- Right half of a seed meter's housing, under a hopper with 4 kg of seed.
- Datum: x forward, y left, z up, in mm. The left half meets it at y 0, with screws at (41, 345), (143, 268) and (316, 424).
- Support: flat face at y −40, M6 bolts at (172, 339) and (216, 339).
- Hopper: tapered tub, nose 5° down, 25 mm outlet at (54, 375). A toggle latch on each side holds it down; this half's is screwed on at (104, 399), y −56, with a 3.9 × 9.5 tapping screw through its 2 mm foot.
- Drain plug: for an 18 mm hole at the seed chamber's lowest point, (35, 292.5), y 0.
- Seed disc unit: plate 3 thick and 73.8 wide with a 4 mm shroud. Its axis passes (72, 322) and slopes 35° down forward. Its motor, 42 square, reaches 74 down the axis from there. Seed leaves at y −29 into a 10 mm spout aimed at (48, 76), y 0.
- The disc's cells pass the seed window moving up and forward. A 4 mm wide brush must lie over the disc before the window, and a shield over the window itself.
- Circuit board: 90 × 50, holes 82 × 42 apart, centre (262, 386), tilted 18°; kept from seed dust. A 4 mm lead to the disc's motor and two 3 mm leads leave its room at y 0, where a foam gasket on the left half presses on them.
- Front cover: 74 × 76.
- Sun, rain and jolts. 900 a year.

So many seats in one shell would take many sheet parts. At 900 a year a mould pays, and ASA stands sun and rain without paint.

Walls are 3 mm, and the mould opens along y with 0.6° of draft. Ribs hold the disc plate and its shroud, and the brush's slot and the shield are moulded in. A bulkhead at x 191 gives the board a room of its own, where it stands on four posts. The upper walls flare into a trough that carries the hopper. The latch's screw hole is 9 mm deep: the screw goes in 7.5 mm, and about 2 mm of wall is left to that trough. A hole 11 mm deep would leave only about 0.2 mm at its upper edge, which won't mould.

The spout's hole and the front cover's screw holes run across the mould's opening. Moulding them would need slides, so they are drilled in a jig. The same jig opens the seats for two M6 threaded inserts, in 13 mm bosses, because bolts that are loosened for each new seed would wear out threads in plastic.

The model, in build123d:

```python
"""Right meter half."""

import math
from build123d import *

VALVE_X = 48
VALVE_TOP = 88
METER_HALF = 40
METER_WALL = 3
METER_AT = (72, 322)
METER_TILT = 35
CELL_R = 29
METER_OUTLINE = [(5, 412), (200, 440), (232, 426), (350, 452), (325, 365), (255, 345), (235, 330), (190, 322), (178, 286), (146, 252), (64, 252),
                 (34, 294), (22, 372)]
SHROUD_T = 4
SPOUT_D = 10
SADDLE_X = 70
SADDLE_Z = 280
METER_BOLTS, METER_SCREWS, DRAFT = [(172, 339), (216, 339)], [(41, 345), (143, 268), (316, 424)], 0.6
FRONT_SCREWS = [(u, s * 31) for s in (-1, 1) for u in (10, 41, 72)]
FRONT_WINDOW = (17, -24, 65, 24)
FRONT_HOLE_DEPTH = 8
METER_LEADS = (200, 226)
METER_LEAD_Z = 326
INSERT_DEPTH = 10.5
BULKHEAD_X = 191
MOTOR_LEAD_Z = 352
METER_GASKET_GAP = 0.7
SHIELD_W, BRUSH_US, BRUSH_W, BRUSH_L = -5.2, (-16.4, -12.2), -14, 16  # the shield clears a 4.75 pellet; a brush strikes off doubles
DRAIN_AT, DRAIN_ANGLE, DRAIN_D = (35, 292.5), 202, 18  # at the chamber's lowest point: it empties hopper and meter
BOARD_AT = (262, -30, 386)
BOARD_TILT = 18
BOARD_HOLES = [(sx * 41, sy * 21) for sx in (-1, 1) for sy in (-1, 1)]
HOPPER_AT = (140, 0, 518)
HOPPER_TILT = 5
HOPPER_DEPTH = 150
OUTLET_X = -73
HOPPER_SIDE = [(-239, 30), (-236, -40), (-100, -HOPPER_DEPTH), (-45, -HOPPER_DEPTH), (236, -40), (239, 30)]
HOPPER_END = [(-90, 60), (-88, -19), (-24, -169), (24, -169), (88, -19), (90, 60)]
LATCH_X = -25
LATCH_DEPTH = 122
LATCH_PAD = 12
X = Vector(1, 0, 0)
Y = Vector(0, 1, 0)
UP = (Align.CENTER, Align.CENTER, Align.MIN)


def on_plane(plane, points):
    """Corners (u, v) or (u, v, radius) of a plane, as (point, radius)."""
    return [(plane.from_local_coords((p[0], p[1], 0)), p[2] if len(p) > 2 else 0) for p in points]


def at_x(x, points):
    return on_plane(Plane.YZ.offset(x), points)


def at_y(y, points):
    return on_plane(Plane.XZ.offset(-y), points)


def rect(u0, v0, u1, v1, r=0):
    return [(u0, v0, r), (u1, v0, r), (u1, v1, r), (u0, v1, r)]


def polar(centre, r, angle):
    return centre[0] + r * math.cos(math.radians(angle)), centre[1] + r * math.sin(math.radians(angle))


def outline(points):
    """The flat face inside these corners, each rounded by its radius as far as its sides allow."""
    ps, n = [p for p, _ in points], len(points)
    ways = [(ps[(k + 1) % n] - ps[k]).normalized() for k in range(n)]
    turns = [math.radians(ways[k - 1].get_angle(ways[k])) for k in range(n)]
    cuts = [r * math.tan(turn / 2) for (_, r), turn in zip(points, turns)]
    room = [min(1, (ps[(k + 1) % n] - ps[k]).length / max(cuts[k] + cuts[(k + 1) % n], 1e-9)) for k in range(n)]
    cuts = [cut * min(room[k - 1], room[k]) for k, cut in enumerate(cuts)]
    edges = []
    for k in range(n):
        start, end = ps[k] + ways[k] * cuts[k], ps[(k + 1) % n] - ways[k] * cuts[(k + 1) % n]
        if cuts[k] > 1e-6:
            edges.append(Edge.make_tangent_arc(ps[k] - ways[k - 1] * cuts[k], ways[k - 1], start))
        if (end - start).length > 1e-6:
            edges.append(Edge.make_line(start, end))
    return Face(Wire(edges))


def grown(points, by):
    return Face(outline(points).outer_wire().offset_2d(by, Kind.INTERSECTION)) if by else outline(points)


def pad(points, way, mode=Mode.ADD):
    """Extrudes an outline along a vector."""
    extrude(outline(points), amount=way.length, dir=way.normalized(), mode=mode)


def pins(d, points, way, mode=Mode.ADD):
    """Round bosses from each point along a vector."""
    with Locations(*[Plane(p, z_dir=way) for p, _ in points]):
        Cylinder(d / 2, way.length, align=UP, mode=mode)


def holes(d, points, way):
    pins(d, points, way, Mode.SUBTRACT)


def drilled(d, floor, way):
    """A blind hole from its floor outward, with the drill's 118 degree point under it."""
    holes(d, [(floor, 0)], way)
    with Locations(Plane(floor, z_dir=-way)):
        Cone(d / 2, 0, d / 2 / math.tan(math.radians(59)), align=UP, mode=Mode.SUBTRACT)


def xz(p, y=0):
    return Vector(p[0], y, p[1])


METER_PLANE = Plane(xz(METER_AT), x_dir=xz(polar((0, 0), 1, 90 - METER_TILT)),
                    z_dir=xz(polar((0, 0), 1, -METER_TILT)))  # z runs toward the motor, y to the right
SEED_WINDOW, DRAIN_WAY = (0, CELL_R), xz(polar((0, 0), 1, DRAIN_ANGLE))
PIPE_LOW = Vector(VALVE_X, 0, VALVE_TOP - 12)
PIPE_RUN = METER_PLANE.from_local_coords((*SEED_WINDOW, 3)) - PIPE_LOW
PIPE_WAY = PIPE_RUN.normalized()
HOPPER_PLANE = Plane(HOPPER_AT, x_dir=xz(polar((0, 0), 1, -HOPPER_TILT)), z_dir=xz(polar((0, 0), 1, 90 - HOPPER_TILT)))
BOARD_PLANE = Plane(BOARD_AT, x_dir=xz(polar((0, 0), 1, BOARD_TILT)), z_dir=Y)


def latch_plane(s):
    """On the hopper's sloping side, in the hopper's coordinates; x runs up the slope."""
    (y0, z0), (y1, z1) = HOPPER_END[3:5]
    up = Vector(0, s * (y1 - y0), z1 - z0).normalized()
    return Plane((LATCH_X, s * (y0 + (y1 - y0) * (-LATCH_DEPTH - z0) / (z1 - z0)), -LATCH_DEPTH), x_dir=up, z_dir=(0, s * up.Z, -abs(up.Y)))


def in_row(plane):
    return Plane(HOPPER_PLANE.location * plane.location)


def drafted(face, way, mode=Mode.ADD):
    """Extrudes a face along way, narrowing by the mould's draft."""
    extrude(face if face.normal_at().dot(way) > 0 else -face, amount=way.length, taper=DRAFT, mode=mode)


def bosses(d, points, way, mode=Mode.ADD):
    with Locations(*[Plane(p, z_dir=way) for p, _ in points]):
        Cone(d / 2, d / 2 - way.length * math.tan(math.radians(DRAFT)), way.length, align=UP, mode=mode)


FRONT_UP = (xz(METER_OUTLINE[3]) - xz(METER_OUTLINE[4])).normalized()
FRONT_WAY = Y.cross(FRONT_UP)
FRONT_PLANE = Plane(xz(METER_OUTLINE[4]), x_dir=FRONT_UP, z_dir=FRONT_WAY)  # its y runs to the right


def in_front_wall(y, u0, u1, depth):
    """A section through the meter's front wall, from outside it to a depth."""
    return outline([(FRONT_PLANE.from_local_coords((u, -y, w)), 0) for u, w, _ in rect(u0, -depth, u1, 1)])


def meter_outline(inset=0):
    return grown(at_y(0, [(*p, 7) for p in METER_OUTLINE]), -inset)


def trough(s, grow):
    """The hopper's seat in the meter's half on side s."""
    with BuildPart() as part:
        drafted(grown(at_y(0, HOPPER_SIDE), grow + 0.9), Y * s * 100)
        extrude(grown(at_x(-400, HOPPER_END), grow), amount=800, dir=X, mode=Mode.INTERSECT)
    return HOPPER_PLANE.location * part.part


def meter_hollow(s):
    """What the mould's core leaves open in the half on side s."""
    deep, inward = METER_HALF - METER_WALL, -Y * s
    on_wall = lambda points: [(xz(p, s * deep), 0) for p in points]
    across = lambda points: outline([(METER_PLANE.from_local_coords((u, -s * deep, w)), 0) for u, w, *_ in points])
    with BuildPart() as part:
        drafted(meter_outline(METER_WALL), -inward * deep)
        drafted(HOPPER_PLANE.location * grown(at_y(s * deep, HOPPER_SIDE), 4.2), inward * (deep + 1), Mode.SUBTRACT)
        drafted(outline(at_y(s * deep, rect(BULKHEAD_X - 1.7, 315, BULKHEAD_X + 1.7, 410))), inward * (deep + 1), Mode.SUBTRACT)
        if s > 0:  # room for the gasket
            pad(at_y(0, rect(BULKHEAD_X - 3, 315, 360, 460)), Y * METER_GASKET_GAP)
        for u0, u1 in ((-36, -24), (41, 52)):  # ribs that hold the meter plate and its shroud
            for w in (-SHROUD_T - 2.3, 3.1):
                drafted(across(rect(u0, w, u1, w + 2.2)), inward * 7, Mode.SUBTRACT)
        bosses(14, on_wall(METER_SCREWS), inward * (deep - 14 * (s < 0)), Mode.SUBTRACT)
        for u, _ in FRONT_SCREWS[:3]:  # ribs for the cover's screws
            drafted(in_front_wall(s * deep, u - 3.2, u + 3.2, FRONT_HOLE_DEPTH + 2.5), inward * 9.5, Mode.SUBTRACT)
        drafted(in_front_wall(0, *FRONT_WINDOW[::2], METER_WALL + 2), -inward * FRONT_WINDOW[3])
        if s < 0:
            (u0, u1), w, floor = BRUSH_US, SHIELD_W, BRUSH_W  # shield over the seed window, with the brush's slot ahead of it
            drafted(across([(12, w), (u1, w), (u1, floor), (u0, floor), (u0, floor + 5), (u0 - 2.2, floor + 5), (u0 - 2.2, floor - 2.2),
                            (u1 + 2.2, floor - 2.2), (u1 + 2.2, w - 2.4), (12, w - 2.4)]), inward * BRUSH_L, Mode.SUBTRACT)
            drafted(outline(at_y(-deep, rect(SADDLE_X - 10, SADDLE_Z - 1.2, SADDLE_X + 10, SADDLE_Z + 1.2))), Y * 22, Mode.SUBTRACT)  # for the spout
            for x in METER_LEADS:  # notches, in which the gasket presses on the leads
                drafted(outline(at_y(0, rect(x - 1.55, METER_LEAD_Z - 8, x + 1.55, METER_LEAD_Z + 10))), -Y * 3)
            drafted(outline(at_y(0, rect(BULKHEAD_X - 4, MOTOR_LEAD_Z - 2.05, BULKHEAD_X + 4, MOTOR_LEAD_Z + 2.05))), -Y * 4)
            bosses(13, on_wall(METER_BOLTS), inward * 11, Mode.SUBTRACT)
            bosses(7, [(Vector(p.X, -deep, p.Z), 0) for p, _ in on_plane(BOARD_PLANE, BOARD_HOLES)], inward * (deep + BOARD_AT[1]), Mode.SUBTRACT)
            bosses(9.5, at_y(-14, METER_SCREWS), Y * 14, Mode.SUBTRACT)
            bosses(2.4, on_plane(BOARD_PLANE, BOARD_HOLES), -Y * 8.5)
            bosses(3.3, at_y(0, METER_SCREWS), -Y * 17)
            pins(6.6, at_y(0, METER_SCREWS), -Y * 2)
        add(trough(s, 0.1))
        pins(26, on_plane(HOPPER_PLANE.offset(-HOPPER_DEPTH - 8), [(OUTLET_X, 0)]), HOPPER_PLANE.z_dir * 10)
        pins(DRAIN_D, [(xz(DRAIN_AT) + DRAIN_WAY * 2, 0)], -DRAIN_WAY * 9)
    return part.part


def latch_boss(s):
    """The middle of the face that carries the latch."""
    return in_row(latch_plane(s)).origin + Y * s * LATCH_PAD


def meter_half(s):
    """As moulded, before the holes that are drilled."""
    with BuildPart() as wing:
        drafted(meter_outline(), Y * s * 100)
        add(trough(s, 0.1 + METER_WALL), mode=Mode.INTERSECT)
    with BuildPart() as part:
        drafted(meter_outline(), Y * s * METER_HALF)
        drafted(HOPPER_PLANE.location * grown(at_y(s * METER_HALF, HOPPER_SIDE), 1.3), -Y * s * 12, Mode.SUBTRACT)
        add(wing.part)
        bosses(9.5, [(latch_boss(s) - Y * s * 15, 0)], Y * s * 15)
        add(meter_hollow(s), mode=Mode.SUBTRACT)
        bosses(3.25, [(latch_boss(s), 0)], -Y * s * 9, Mode.SUBTRACT)  # it leaves 2 of wall to the hopper's seat
        bosses(9, at_y(s * METER_HALF, METER_SCREWS), -Y * s * (METER_HALF - (17 if s < 0 else METER_WALL)), Mode.SUBTRACT)
        if s < 0:
            bosses(6.6, at_y(-METER_HALF, METER_BOLTS), Y * 11, Mode.SUBTRACT)
        else:
            pins(6.4, at_y(0, METER_SCREWS), -Y * 1.8)
            holes(4.2, at_y(-2, METER_SCREWS), Y * (METER_WALL + 2))
    return part.part


def front_holes(s):
    """Where the cover's screws enter the half on side s."""
    return on_plane(FRONT_PLANE, [(u, v) for u, v in FRONT_SCREWS if v * s < 0])


def drill_front(s):
    for spot, _ in front_holes(s):
        drilled(2.4, spot - FRONT_WAY * FRONT_HOLE_DEPTH, FRONT_WAY * FRONT_HOLE_DEPTH)


with BuildPart() as part:
    add(meter_half(-1))
    holes(SPOUT_D + 0.1, [(PIPE_LOW + PIPE_WAY * 170, 0)], PIPE_WAY * 42)
    for spot in METER_BOLTS:
        drilled(7, xz(spot, INSERT_DEPTH - METER_HALF), -Y * INSERT_DEPTH)
    drill_front(-1)

result = part.part
```
